- Joins the roll and pitch axes of a drone's stabilised camera. 200 a year.
- Origin where the axes cross: roll along y (rear positive), pitch along x (left positive).
- Rear: ends at y = 32, where it bolts through a 1 mm disc to the roll motor, M2 on a 12 mm circle at 45 degrees. Two 2 mm pins for the roll stops go in at x = ±20, z = 0.
- Left: the pitch motor's fixed face at x = 25.5, also M2 on a 12 mm circle.
- Both motors are centred by 5 mm sleeves.
- Right: a flanged bearing, 7 mm outside and 3 mm long, beyond x = -25.5.
- Between them a 52 mm drum swings. Two 2 mm pins on it, at 15 mm radius and 95.2 degrees either side of straight back at mid-travel, must stop it at 48 degrees each way.
- Around: a capsule of 32.7 mm inside radius, round at the front.
- Load: 3.5 N from the camera in a hard turn.

Motor and bearing must stay in line, so both seats belong in one stiff piece. I mill it from 6061 plate, and drill and ream it in a jig.

It is a U with 3 mm walls: 51 mm between the arms, 57 mm outside. The drum clears the back wall by 3 mm. With the arms ending at y = -8.5, their corners are 30.2 mm from the roll axis, where the capsule leaves 31.6 mm.

The arms' height comes from the stops. At 48 degrees a pin is 47.2 degrees from the arm's middle, 11 mm above or below it. Less its 1 mm radius, that puts the edges at ±10 mm, so the fork is 20 mm high and needs no separate stop.

If one arm took the whole 3.5 N, it would see 107 / 30 = 3.6 MPa, so stiffness sets the walls. Sleeves fit 5.02 mm holes and the bearing 7.02 mm, with a lead-in from outside. The corners have 3.5 mm radii, which a plain end mill leaves.

CAD program (CadQuery, mm):

```python
"""Camera link."""

import math
import cadquery as cq

LEAD_IN = 0.3
CAPSULE_BACK = 32
GIMBAL_HOLES = [(6 * math.cos(math.radians(a)), 6 * math.sin(math.radians(a))) for a in (45, 135, 225, 315)]  # M2 on a 12 mm circle
LINK_IN, LINK_T, LINK_H, LINK_FILLET, LINK_FRONT = 25.5, 3, 20, 3.5, -8.5
SLEEVE_SEAT = 5.02
BEARING_SEAT = 7.02
STOP_PIN = (2, 16)
ROLL_PIN_R = 20
ROLL_PINS = [(-ROLL_PIN_R, 0), (ROLL_PIN_R, 0)]


def link_body():
    out, inside = LINK_IN + LINK_T, CAPSULE_BACK - LINK_T
    return (
        cq.Workplane("XY")
        .polyline([(-out, LINK_FRONT), (-LINK_IN, LINK_FRONT), (-LINK_IN, inside), (LINK_IN, inside),
                   (LINK_IN, LINK_FRONT), (out, LINK_FRONT), (out, CAPSULE_BACK), (-out, CAPSULE_BACK)])
        .close()
        .extrude(LINK_H / 2, both=True)
        .edges("|Z")
        .filter(lambda e: e.Center().y > 0)
        .fillet(LINK_FILLET)
    )


back_holes = (
    cq.Workplane("XZ", origin=(0, CAPSULE_BACK, 0))
    .pushPoints(GIMBAL_HOLES)
    .circle(2.4 / 2)
    .pushPoints([(0, 0)])
    .circle(SLEEVE_SEAT / 2)
    .pushPoints(ROLL_PINS)
    .circle(STOP_PIN[0] / 2)
    .extrude(CAPSULE_BACK - 20)
)
side_holes = (
    cq.Workplane("YZ", origin=(LINK_IN, 0, 0))
    .pushPoints(GIMBAL_HOLES)
    .circle(2.4 / 2)
    .pushPoints([(0, 0)])
    .circle(SLEEVE_SEAT / 2)
    .extrude(LINK_T)
)
# seat of a flanged 683 bearing
bearing_seat = cq.Workplane("YZ", origin=(-LINK_IN - LINK_T, 0, 0)).circle(BEARING_SEAT / 2).extrude(LINK_T)

link = link_body().cut(back_holes).cut(side_holes).cut(bearing_seat)
link = link.faces("<X").edges("%CIRCLE").chamfer(LEAD_IN)

result = link
```
